Two locking pins of a quick coupler hold one end of a grapple's adapter, and this part receives them. It stands between two cheeks whose inner faces are 200 mm apart, on the adapter plate, which is the datum. The pins need 30 mm holes, 110 mm apart and symmetrical between the cheeks, with centres 54 mm above the datum. They enter square to the part. The cheeks stand 110 mm high here, and the part must not rise above them. The coupler's hook shaft is 318 mm away, so a bending moment of 12 kNm at the coupler puts about 38 kN on the two pins together, away from or toward the datum. Mud and knocks are normal. Yearly need: 200.

Each hole has to take about 19 kN. In 20 mm plate the pin then presses with 19,000 / (30 x 20) = 32 MPa. The plate is 100 mm high, which leaves 31 mm of steel beyond each hole. Tearing out through it means 19,000 / (2 x 31 x 20) = 15 MPa of shear. Both are low for S355, and leave room for wear and shock.

The plate is a plain rectangle, 200 x 100 mm, cut by laser with both holes in the same cut, so their spacing comes from the machine and not from a welder's jig. It fills the gap between the cheeks and is welded to them and to the adapter plate. Held on three edges, it is stiff against the pins. Its free edge stays 10 mm below the cheeks' edges, so the cheeks meet the ground first.

CAD program (CadQuery, mm):

```python
"""Lock plate. Takes the two locking pins of the excavator's coupler.

It is drawn lying flat: x is the height above the adapter plate, y runs from cheek to cheek.
"""

import cadquery as cq

PLATE = 15  # thickness of the cheeks
THICK = 20  # thickness of this plate
CHEEK_OUTER = 115
CLAW_AT = (54, 158)
LOCK_L = 100
LOCK_HOLE = 30
LOCK_PITCH = 110

result = (
    cq.Workplane("XY")
    .box(LOCK_L, 2 * (CHEEK_OUTER - PLATE), THICK, centered=(False, True, False))
    .pushPoints([(CLAW_AT[0], side * LOCK_PITCH / 2) for side in (-1, 1)])
    .circle(LOCK_HOLE / 2)
    .cutThruAll()
)
```
